- A walking exoskeleton talks to a therapist's tablet by a 2.4 GHz radio. Its antenna sits near the top of the metal back; this part houses it and ends up to 24 mm below the back's upper edge.
- Seat: a flat metal face, 24 mm high above the edge of a metal plate. It is about 128 mm wide, with upper corners of 22 mm radius.
- The plate below stands 12 mm off that face. The antenna's lead arrives at the middle, through a groove 8 mm wide and 4 deep under the plate's edge.
- Antenna: an adhesive strip, 40 × 9 × 0.8 mm. It wants air between itself and the metal.
- Chair backs rub here. No load otherwise.
- 20 a year; rarely, if ever, taken off.

Metal on this side would blind the antenna, so the cap is resin: printed, sanded and painted. It is glued to the seat, since it need not come off.

Its outline is the seat's own, with the same 22 mm corners, and it starts 0.3 mm above the plate. There it is 11.8 mm thick, almost level with the plate's face. Toward the top it slopes down to little more than 2 mm, through a wide rounding, so a chair back slides over it.

A pocket in the underside, 80 mm wide and 14 high, is open toward the plate, where the lead comes in. It is 6.5 mm deep. The strip sticks to its ceiling and so hangs 5.7 mm off the metal seat. About 3 to 5 mm of resin remains over it, which the radio passes and a knock does not break. The pocket is twice as long as the strip, which leaves room to lay the lead.

The part in CadQuery (millimetres):

```python
"""Antenna cap. The bright crown above the plate; the radio looks through it.

Z = 0 is the seat and Z runs out of the back; Y runs up, and the plate's upper edge lies at Y = 304; X = 0 is the middle.
"""

import math
import cadquery as cq

PARTING = 205
DRAFT = 1
DOCK_T = 12
DOCK_HALF = 66
DOCK_Z = (28, 304)
SEAT_TOP = 328


def seat_outline():
    """The seat's face from PARTING up. It is widest at PARTING, and narrows up from there by DRAFT degrees a side."""
    lean = math.tan(math.radians(DRAFT))
    top = DOCK_HALF - lean * (SEAT_TOP - PARTING)
    return [(-DOCK_HALF, PARTING), (DOCK_HALF, PARTING), (top, SEAT_TOP), (-top, SEAT_TOP)]


y0 = DOCK_Z[1] + 0.3

seat = (
    cq.Workplane("XY")
    .polyline(seat_outline())
    .close()
    .extrude(DOCK_T)
    .edges("|Z and >Y")
    .fillet(22)
)

crown = (
    cq.Workplane("YZ")
    .polyline([(y0, 0), (SEAT_TOP + 1, 0), (SEAT_TOP + 1, 1.5), (y0 + 14, DOCK_T - 1.5), (y0, DOCK_T - 0.2)])
    .close()
    .extrude(DOCK_HALF, both=True)
    .edges("|X")
    .edges(cq.selectors.NearestToPointSelector((0, y0 + 14, DOCK_T - 1.5)))
    .fillet(20)
)

pocket = (
    cq.Workplane("XY")
    .center(0, y0 + 4.5)
    .rect(80, 19)
    .extrude(6.5)
    .edges("|Z")
    .fillet(3)
)

result = seat.intersect(crown).cut(pocket)
```
